This frame closes the front of a round aircraft body, whose inside radius there is 170.4 mm, and carries the equipment ahead of it. All places are from the body's axis. Plates 4 mm thick meet it with tongues 30 mm long: a tray 28 mm below (tongues 80 mm to each side), a battery shelf 87 below (33), and a floor 102 below (70). Two upright plates on the centre line have tongues centred 58 and 135 below. Leads cross in a row 71 mm wide, about 125 above, and one more 45 above. Two small units screw on with M3, at 85 to the left, 37 and 103 up, and at 85 to the right, 52 and 88 up. The batteries, 1.44 kg, sit 138 mm ahead and see 5 g. Six a year.

At 5 g the batteries weigh 71 N, and 138 mm ahead they make a moment of 9.7 N m. Tray and shelf lie 59 mm apart, so each pushes or pulls with about 165 N, which 4 mm plywood bonded all round its edge takes easily.

Laser cutting gives the outline and every slot in one go. The slots are 30.2 by 4.2 mm, a glue line larger than the tongues, so the plates locate themselves and need no jig.

An 84 by 24 mm slot passes the row of leads. Below it a 90 mm hole, centred 40 mm up, passes the single lead and saves weight, as do four 44 mm holes at the sides. At least 20 mm of wood stays between these and the rim. The units' screws have 3.4 mm holes.

The model, in build123d:

```python
"""Front bulkhead."""

import math
from build123d import *

SHELL = 1.5
GLUE = 0.2
POD_R, PYLON_W, BLEND, NOSE_R = 180, 85, 90, 168
NOSE_SEAM = -300
TAIL_SEAM = -1548
PYLON_END = -1845
FLOOR_Z = 297
CROWN_Z = 557
BODY = [  # x, radius of the pod, top, half width of the pylon
    (NOSE_SEAM, NOSE_R, NOSE_R, 60), (-350, 172, 172, 60), (-450, 177.5, 177.5, 60), (-580, POD_R, POD_R, 60), (-730, POD_R, POD_R, 60),
    (-800, POD_R, 186, 60), (-875, POD_R, 211, 60), (-940, POD_R, 260, 62), (-990, POD_R, 343, 67), (-1035, POD_R, 428, 73),
    (-1075, POD_R, 485, 78), (-1120, POD_R, 523, 82), (-1200, POD_R, 550, PYLON_W), (-1270, POD_R, CROWN_Z, PYLON_W),
    (TAIL_SEAM, POD_R, CROWN_Z, PYLON_W), (-1580, POD_R, CROWN_Z, PYLON_W), (-1660, 173, CROWN_Z, PYLON_W), (-1735, 140, 549, 75),
    (-1790, 110, 528, 59), (-1820, 90, 508, 48), (PYLON_END, 80, 497, 38)]
PLY, THIN_PLY, THICK_PLY, HEAVY_PLY = 4, 3, 6, 9
BULKHEAD_X = -350
TANK_FRAME_X = -903
MAIN_FRAME_X = -1348
FIREWALL_X = TAIL_SEAM + HEAVY_PLY / 2
TRAY_Z = -28
BAY_Z = -102
SHELF_Z = -87
PUMP_Z = 320
TENON, TRAY_TENON_Y, BAY_TENON_Y = 30, 80, 70
BATTERY_Y = 43
FACING = 0.3
ACROSS = Plane.YZ.location


def seen_from(place, spot):
    """A point in the axes of a placed piece."""
    return Plane(place).to_local_coords(Vector(spot))


def between(rows, x):
    """The row at x, on smooth curves through the given rows that never overshoot them."""
    rates = [[(v - u) / (b[0] - a[0]) for u, v in zip(a, b)] for a, b in zip(rows, rows[1:])]
    slopes = [rates[0], *([2 * p * q / (p + q) if p * q > 0 else 0 for p, q in zip(a, b)] for a, b in zip(rates, rates[1:])), rates[-1]]
    k = sum((x - row[0]) * (rows[1][0] - rows[0][0]) > 0 for row in rows[1:-1])
    h = rows[k + 1][0] - rows[k][0]
    t = (x - rows[k][0]) / h
    return [(1 + 2 * t) * (1 - t) ** 2 * a + t * (1 - t) ** 2 * h * p + t * t * (3 - 2 * t) * b + t * t * (t - 1) * h * q
            for a, b, p, q in zip(rows[k], rows[k + 1], slopes[k], slopes[k + 1])][1:]


BULKHEAD, TANK_FRAME, MAIN_FRAME, FIREWALL = (Pos(x, 0, 0) * ACROSS for x in (BULKHEAD_X, TANK_FRAME_X, MAIN_FRAME_X, FIREWALL_X))
UNITS = {  # bought boxes and cans with two ears: size, place, the plate that they stand on and its thickness
    "Telemetry radio": ((34, 60, 14), Pos(-190, 62, TRAY_Z + PLY / 2) * Rot(0, 0, 90), "tray", PLY),
    "Receiver": ((28, 48, 14), Pos(-190, -62, TRAY_Z + PLY / 2) * Rot(0, 0, -90), "tray", PLY),
    "Satellite receiver": ((40, 56, 14), BULKHEAD * Pos(85, 70, PLY / 2), "bulkhead", PLY),
    "Air-data sensor": ((22, 26, 12), BULKHEAD * Pos(-85, 70, PLY / 2) * Rot(0, 0, 180), "bulkhead", PLY),
    "Engine controller": ((56, 80, 24), MAIN_FRAME * Pos(0, 375, THICK_PLY / 2) * Rot(0, 0, 90), "main frame", THICK_PLY),
    "Ignition unit": ((60, 40, 22), Pos(-1600, 0, FLOOR_Z + FACING + THIN_PLY), "pylon floor", THIN_PLY),
    "Header tank": ((110, 50, 50), Pos(-1150, 0, PUMP_Z + THIN_PLY / 2), "pump shelf", THIN_PLY),
    "Fuel filter": ((44, 18, 18), Pos(-1115, 52, PUMP_Z + THIN_PLY / 2), "pump shelf", THIN_PLY),
    "Fuel pump": ((64, 30, 30), Pos(-1213, 51, PUMP_Z + THIN_PLY / 2), "pump shelf", THIN_PLY)}
EARS = [(place * Pos(0, side * (size[1] / 2 + 5), 0), host, thick) for size, place, host, thick in UNITS.values() for side in (1, -1)]


def body_line(x, inset=0.0, rows=BODY):
    """The left half of the body's section at x, from keel to crown: pod, blend, flat side and round top."""
    slopes = [b - a for a, b in zip(between(rows, x - 0.5), between(rows, x + 0.5))]
    r, top, w = (size - inset * math.hypot(1, slope) for size, slope in zip(between(rows, x), slopes))
    spot, blend, crown = lambda y, z: Vector(x, y, z), BLEND + inset, top - w
    if top < r + 0.05:
        return Wire([Edge.make_three_point_arc(spot(0, -r), spot(r, 0), spot(0, r))])
    z = math.sqrt((r + blend) ** 2 - (w + blend) ** 2)
    if z > crown:
        z = (z * z + crown * crown) / (2 * crown)
    centre, hub = spot(math.sqrt((r + blend) ** 2 - z * z), z), spot(0, min(z, crown))
    edges = [Edge.make_tangent_arc(spot(0, -r), (0, 1, 0), spot(0, 0) + (centre - spot(0, 0)) * r / (r + blend))]
    edges.append(Edge.make_tangent_arc(edges[-1] @ 1, edges[-1] % 1, hub + (centre - hub) * w / (w + blend)))
    if z < crown:
        edges.append(Edge.make_line(edges[-1] @ 1, spot(w, crown)))
    return Wire([*edges, Edge.make_tangent_arc(edges[-1] @ 1, edges[-1] % 1, spot(0, top))])


def closed(edges, *corners):
    """The face inside a chain of edges and straight lines back to its start."""
    path = [edges[-1] @ 1, *corners, edges[0] @ 0]
    return Face(Wire([*edges, *(Edge.make_line(a, b) for a, b in zip(path, path[1:]))]))


def frame_outline(x, thickness):
    """A frame that fits inside the shells at x, seen from ahead."""
    line = min((body_line(x + side * thickness / 2, SHELL + GLUE) for side in (1, -1)), key=lambda wire: wire.length)
    with BuildSketch() as outline:
        add(Plane.YZ.offset((line @ 0).X).to_local_coords(closed(line.order_edges())))
        mirror(about=Plane.YZ)
    return outline.sketch


def ear_spots(host, place=Location()):
    return [tuple(seen_from(place, ear.position))[:2] for ear, plate, _ in EARS if plate == host]


KEEL_TENON_Z = -135
GUSSET_TENON_Z = -58
BULKHEAD_WINDOW = (125, 84, 24)


def bay_mortises():
    with BuildSketch() as slots:
        with Locations((BAY_TENON_Y, BAY_Z), (-BAY_TENON_Y, BAY_Z)):
            Rectangle(TENON + GLUE, PLY + GLUE)
        with Locations((0, KEEL_TENON_Z)):
            Rectangle(PLY + GLUE, TENON + GLUE)
    return slots.sketch


with BuildPart() as frame:
    with BuildSketch():
        add(frame_outline(BULKHEAD_X, PLY))
        add(bay_mortises(), mode=Mode.SUBTRACT)
        with Locations((TRAY_TENON_Y, TRAY_Z), (-TRAY_TENON_Y, TRAY_Z)):
            Rectangle(TENON + GLUE, PLY + GLUE, mode=Mode.SUBTRACT)
        with Locations((BATTERY_Y - 10, SHELF_Z), (10 - BATTERY_Y, SHELF_Z)):
            Rectangle(TENON + GLUE, PLY + GLUE, mode=Mode.SUBTRACT)
        with Locations((0, GUSSET_TENON_Z)):
            Rectangle(PLY + GLUE, TENON + GLUE, mode=Mode.SUBTRACT)
        with Locations((112, 6), (-112, 6), (112, -62), (-112, -62)):
            Circle(22, mode=Mode.SUBTRACT)
        with Locations((0, BULKHEAD_WINDOW[0])):
            SlotOverall(*BULKHEAD_WINDOW[1:], mode=Mode.SUBTRACT)
        with Locations((0, 40)):
            Circle(45, mode=Mode.SUBTRACT)
        with Locations(*ear_spots("bulkhead", BULKHEAD)):
            Circle(1.7, mode=Mode.SUBTRACT)
    extrude(amount=PLY / 2, both=True)

result = frame.part
```
